In a laser engraver built 3,000 times a year, this shell ties the arm to its turning plate and covers a motor and a circuit board. From the middle of its underside (x right, y rear, z up), plate and lid are 70 mm square, the lid at z 87.5, with two lugs inside the rear wall that take 2.2 mm tapping screws through it at x -21 and 2, z 83.5; M4 screws rise from the plate at (-29.5, ±29.5) and (-9.5, ±28); the arm, 24 x 60, leaves forwards with its middle at x 19, z 52, ends at y 29.5, and has M4 threads facing right at y -18, 0, 18 and z 64; the motor, already on the arm, fills x -29 to 5, y ±21.2, z 21 to 64, and the board above it is screwed at (-9.5, ±28). Strain reliefs 8 mm wide, for 2.5 mm walls, sit at the rear under the lid (x -9.5) and in front under the arm (x 24); the arm bends down with 6.4 N m and must be levelled in place.

All four walls and the screw bosses run straight up, so the shell is extruded in aluminium 6063-T6, with the M4 core holes in the section. Three walls are 2.5 mm, to suit the strain reliefs. The right one is 4 mm, because the arm hangs on it and a countersunk M4 head takes over 2 mm of it.

The front window is open at the top, so the arm is lowered in with its motor on. The arm then closes one cable notch and the lid the other.

The arm turns about its countersunk front screw. The two holes behind it have play, and clamp it once it is level. An M4 set screw through a 5 mm pad low in the rear wall bears on the arm's end, 40 mm below that pivot, with at most 6.4 / 0.04 = 160 N.

The two middle bosses are cut down to 66.5 mm and carry the board nearly 3 mm above the motor.

The model, in build123d:

```python
"""Box shell."""

import math
from typing import NamedTuple
from build123d import *

LEFT = (-1, 0, 0)
FRONT = (0, -1, 0)
DOWN = (0, 0, -1)
UP = (0, 0, 1)
PITCH = {2: 0.4, 3: 0.5, 4: 0.7}  # metric coarse threads
CLEAR = {2: 2.4, 3: 3.4, 4: 4.5}  # clearance holes
SINK = {3: 6.8, 4: 9.0}  # countersinks for ISO 10642
CORNER = 1
DIE_R = 0.4
PAD = (40, 14, 1)
FOOT_T = 8
BLOCK_H = 35
GROMMET_NECK = 8
GROMMET_R = 3.2
Z_FOOT = PAD[2]
Z_BLOCK = Z_FOOT + FOOT_T
Z_RAIL = Z_BLOCK + BLOCK_H
SLED_TABLE = (36, 44)
WASHER_T = 2
WASHER_SUNK = 1
PLATE_T = 14
Z_PLATE = Z_RAIL + SLED_TABLE[1] + WASHER_T - WASHER_SUNK
BOX_W, BOX_TOP, BOX_WALL, BOX_SIDE, LID_T = 70, 193, 2.5, 4, 2.5
Z_BOX = Z_PLATE + PLATE_T
BOX_H = BOX_TOP - LID_T - Z_BOX
BOX_PORTS, BOX_BOSS = [(-29.5, -29.5), (-29.5, 29.5), (-9.5, -28), (-9.5, 28)], 4
LINK_IN_X, HEAD_OUT_X = -9.5, 24
LUG_X = (-21, 2)
LUG_SCREW_Z = 4
BOARD_SEAT = 66.5  # the two middle bosses end here, and carry the junction board over the motor
LEVEL_PAD, LEVEL_Z = (10, 5), -28  # a set screw in the rear wall bears low on the arm's end and lifts its tip
ARM_W = 24
ARM_H = 60
Z_ARM = 155
ARM_X = BOX_W / 2 - BOX_SIDE - ARM_W / 2
ARM_PORT = (-2.5, 25)
ARM_SCREW_Y, ARM_SCREW_Z = (-18, 0, 18), 12


class Bore(NamedTuple):
    """A hole from its mouth, along a direction. kind: drill, tap or ream; sink: a countersink's diameter; head: a counterbore's diameter and depth."""
    at: tuple
    along: tuple
    d: float
    depth: float
    kind: str = "drill"
    through: bool = True
    sink: float = 0
    head: tuple = None
    pitch: float = 0
    flat: bool = False

    @property
    def core(self):
        return self.d - (0.2 if self.kind == "ream" else self.pitch)

    @property
    def drilled(self):
        return self.depth + (0 if self.through else 1 if self.kind == "ream" else 1.6 * self.pitch)

    def seat(self, out=0):
        """Where a screw's head bears, `out` before the mouth."""
        return Plane(Vector(self.at) + Vector(self.along) * ((self.head[1] if self.head else 0) - out), z_dir=-Vector(self.along)).location


def tapped(at, along, m, depth, through=True, pitch=None, **more):
    return Bore(at, along, m, depth, "tap", through, pitch=pitch or PITCH[m], **more)


def cut_holes(holes):
    below = (Align.CENTER, Align.CENTER, Align.MAX)
    alike = {}
    for hole in holes:
        alike.setdefault(hole._replace(at=None, along=None), []).append(Plane(hole.at, z_dir=-Vector(hole.along)).location)
    for hole, mouths in alike.items():
        with Locations(*mouths):
            Cylinder(hole.d / 2, hole.depth, align=below, mode=Mode.SUBTRACT)
            if hole.drilled > hole.depth:
                Cylinder(hole.core / 2, hole.drilled, align=below, mode=Mode.SUBTRACT)
            if hole.head:
                Cylinder(hole.head[0] / 2, hole.head[1], align=below, mode=Mode.SUBTRACT)
            if hole.sink:
                Cone(0, hole.sink / 2, hole.sink / 2, align=below, mode=Mode.SUBTRACT)


def outline(corners, radius=0):
    """A flat shape through corners (u, v) or (u, v, radius)."""
    with BuildSketch() as flat:
        area = sum(a[0] * b[1] - a[1] * b[0] for a, b in zip(corners, corners[1:] + corners[:1]))
        Polygon(*[c[:2] for c in (corners if area > 0 else corners[::-1])], align=None)
        for r in sorted({(*c, radius)[2] for c in corners} - {0}):
            spots = [c[:2] for c in corners if (*c, radius)[2] == r]
            fillet([v for v in flat.vertices() if any(math.dist((v.X, v.Y), s) < 1e-4 for s in spots)], r)
    return flat.sketch


def oblong(u0, u1, v0, v1, r=0):
    return [(u0, v0, r), (u1, v0, r), (u1, v1, r), (u0, v1, r)]


def both(size):
    return (-size / 2, size / 2)


def grommet_notch(x, edge):
    return oblong(x - GROMMET_NECK / 2, x + GROMMET_NECK / 2, edge - GROMMET_NECK, edge + GROMMET_NECK, GROMMET_R)


BOX_OUTLINE = oblong(*both(BOX_W), *both(BOX_W), CORNER)
BOX_INNER = BOX_W / 2 - BOX_WALL
ARM_WINDOW = oblong(ARM_X - ARM_W / 2 - 0.2, ARM_X + ARM_W / 2, Z_ARM - ARM_H / 2 - Z_BOX - 1.2, BOX_H + 5, 2)
ARM_PIVOT = Bore((BOX_W / 2, ARM_SCREW_Y[0], Z_ARM + ARM_SCREW_Z - Z_BOX), LEFT, CLEAR[4], BOX_SIDE, sink=SINK[4])
ARM_SCREWS = [ARM_PIVOT._replace(at=(BOX_W / 2, y, ARM_PIVOT.at[2]), sink=0, head=(8.5, 1.5)) for y in ARM_SCREW_Y[1:]]
LEVEL_TAP = tapped((ARM_X + ARM_PORT[0], BOX_W / 2, Z_ARM + LEVEL_Z - Z_BOX), FRONT, 4, LEVEL_PAD[1])
LID_SCREWS = [Bore((x, BOX_W / 2, BOX_H - LUG_SCREW_Z), FRONT, 2.4, BOX_WALL) for x in LUG_X]
HEAD_OUT_Z = Z_ARM - ARM_H / 2 - Z_BOX
LINK_NOTCH, HEAD_NOTCH = grommet_notch(LINK_IN_X, BOX_H), grommet_notch(HEAD_OUT_X, HEAD_OUT_Z)  # the lid shuts one, the arm the other
JUNCTION_HOLES = BOX_PORTS[2:]
BOSS_CUTS = [oblong(x - 11, x + 11, *sorted(math.copysign(s, y) for s in (BOX_INNER - 12, BOX_INNER)), 5.5) for x, y in JUNCTION_HOLES]
PLATE_TAPS = [tapped((x, y, 0), UP, 4, 9, False) for x, y in BOX_PORTS]
JUNCTION_TAPS = [tapped((x, y, BOARD_SEAT), DOWN, 4, 8, False) for x, y in JUNCTION_HOLES]
BOX_HOLES = [ARM_PIVOT, LEVEL_TAP] + ARM_SCREWS + LID_SCREWS + PLATE_TAPS + JUNCTION_TAPS


def box_section():
    (corner, far), (middle, near) = BOX_PORTS[1], BOX_PORTS[3]
    half = [(BOX_W / 2 - BOX_SIDE, BOX_INNER, DIE_R), (middle + BOX_BOSS, BOX_INNER, 1), (middle + BOX_BOSS, near - BOX_BOSS, 3.5), (middle - BOX_BOSS, near - BOX_BOSS, 3.5), (middle - BOX_BOSS, BOX_INNER, 1),
            (corner + BOX_BOSS, BOX_INNER, 1), (corner + BOX_BOSS, far - BOX_BOSS, 3.5), (-BOX_INNER, far - BOX_BOSS, 1)]
    (left, right), face = [LEVEL_TAP.at[0] + s for s in both(LEVEL_PAD[0])], BOX_W / 2 - LEVEL_PAD[1]
    pad = [(right, BOX_INNER, 1), (right, face, 1), (left, face, 1), (left, BOX_INNER, 1)]
    with BuildSketch() as section:
        add(outline(BOX_OUTLINE))
        add(outline(half[:1] + pad + half[1:] + [(u, -v, r) for u, v, r in half[::-1]]), mode=Mode.SUBTRACT)
        with Locations(*BOX_PORTS):
            Circle((4 - PITCH[4]) / 2, mode=Mode.SUBTRACT)
    return section.sketch


with BuildPart() as shell:
    extrude(box_section(), BOX_H)
    for cut in BOSS_CUTS:
        extrude(Plane.XY.offset(BOARD_SEAT) * outline(cut), BOX_H - BOARD_SEAT, mode=Mode.SUBTRACT)
    for opening in (ARM_WINDOW, HEAD_NOTCH):
        extrude(Plane.XZ.offset(BOX_W / 2) * outline(opening), -BOX_WALL - 1, mode=Mode.SUBTRACT)
    extrude(Plane.XZ.offset(-BOX_W / 2) * outline(LINK_NOTCH), BOX_WALL, mode=Mode.SUBTRACT)
    cut_holes(BOX_HOLES)

result = shell.part
```
